The front cover of a robot's upright axis touches nothing along its length and must be carried at each end by a block fixed to the 8 mm end cap there. Measured forward from the axis' front web and inward from the cap, the cover's inner face lies at 26.5 mm and is flat for 25 mm to either side of the middle; moving and fixed parts leave room 20 mm inward and 28 mm to either side, and the block should stay clear of the web. Someone may pull on the cover with 100 N, and 600 blocks a year are needed.

A plain bar does this job, so I saw 6061-T6 flat bar to a block 15 mm long, 44 mm wide and 25 mm high. Its top meets the cover's inner face, and its width stays within the flat part. Below, 1.5 mm remains to the web.

Two pairs of M3 threads, both 32 mm apart, join cover and cap. One pair enters from the top, 8 mm deep. The other enters from the end, 9.5 mm deep and 12 mm ahead of the web. At that height the drilled holes pass each other with more than 3 mm of metal between them.

A pull of 100 N at one end is 50 N a screw. The block is the same at both ends, turned round, so one drilling jig serves all 600.

The model, in FreeCAD:

```python
"""Z cover block."""

import math
import FreeCAD as App
import Part
from FreeCAD import Vector

UP = Vector(0, 0, 1)
LEFT = Vector(-1, 0, 0)


def pair(half, centre=0):
    return (centre - half, centre + half)


PITCH = {3: 0.5, 4: 0.7, 5: 0.8, 8: 1.25}
Z_COVER_TOP = 29.5
Z_COVER_T = 3
Z_COVER_SCREWS = pair(16)
Z_BLOCK = (15, 44, 25)
Z_BLOCK_SCREWS = [(y, 12) for y in Z_COVER_SCREWS]


def drill(shape, points, way, d, depth):
    """Holes into the face that looks this way."""
    return shape.cut([Part.makeCylinder(d / 2, depth, p, -way) for p in points])


def cone(shape, points, way, d, depth, below=0):
    return shape.cut([Part.makeCone(d / 2, 0, depth, p - way * below, -way) for p in points])


def blind(shape, points, way, d, depth):
    shape = drill(shape, points, way, d, depth)
    return cone(shape, points, way, d, d / 2 / math.tan(math.radians(70)), depth)


def tap_blind(shape, points, way, thread, depth):
    shape = blind(shape, points, way, thread - PITCH[thread], depth + 1.6 * PITCH[thread])
    return drill(shape, points, way, thread, depth)


def make_z_cover_block():
    """Screwed to a cap, it carries one end of the cover. The web's front is z = 0; x = 0 is the block's middle, and the cap's face lies at x = -7.5"""
    top = Z_COVER_TOP - Z_COVER_T
    length, width, height = Z_BLOCK
    part = Part.makeBox(length, width, height, Vector(-length / 2, -width / 2, top - height))
    part = tap_blind(part, [Vector(0, y, top) for y in Z_COVER_SCREWS], UP, 3, 8)
    part = tap_blind(part, [Vector(-length / 2, v, w) for v, w in Z_BLOCK_SCREWS], LEFT, 3, 9.5)
    return part.removeSplitter()


result = make_z_cover_block()
Part.show(result)
```
